A wheelchair's headrest has two aluminium side tubes, with cords stretched between them, and one central aluminium stem. Design the link between stem and side tubes.

- Datum: the stem's end face; the stem is 19.05 mm across.
- The side tubes are 25.4 mm across, with their axes 125 mm to either side.
- Those axes pass about 73 mm ahead of the stem's end.
- On each tube the cords leave 56 mm free for this part.
- The head must not touch it when the cords give way.
- A head leaning back loads the headrest with 200 N.
- 10 a year, indoors.

Stem and tubes are aluminium, so a welded link adds no screws near the head. I bend one flat bar, 6.35 × 31.75 mm, to a U. Its back lies across the stem's end, and its legs run forward along the inner sides of the tubes.

Half the load, 100 N, acts 115 mm from the stem's edge and bends the back by 11.5 N m. On the bar's section modulus of 213 mm³ that gives 54 MPa, which 6061 carries once it is aged after welding.

The outside width of 224.6 mm just fits between the tubes. The legs reach 75 mm forward, to a little past the tubes' axes, and keep the back well behind the cords. Both bends have a 36 mm centre-line radius, so one tool makes them. The bar has no holes.

The part in CadQuery (millimetres):

```python
"""Head bow. The origin lies in the middle of one leg's tip, and z points back toward the stem.
The stem's end face lies on z = 75.2, centred on x = 109.1, y = 0."""

import cadquery as cq

INCH = 25.4
TUBE_D = 25.4
HEAD_BOW_T, BOW_W, BOW_R = INCH / 4, 31.75, 36
HEAD_Y = 125
HEAD_BOW_DEPTH = 72

t = HEAD_BOW_T
w = BOW_W

# A bow's legs lie against the inner sides of two frame tubes.
half = HEAD_Y - TUBE_D / 2 - t / 2


def arch(offset):
    """A solid block with two rounded top corners, its outline offset from the bow's centre line."""
    return (
        cq.Workplane("XY", origin=(half, 0, 0))
        .box(2 * (half + offset), w, HEAD_BOW_DEPTH + offset, centered=(True, True, False))
        .edges("|Y and >Z")
        .fillet(BOW_R + offset)
    )


result = arch(t / 2).cut(arch(-t / 2))
```
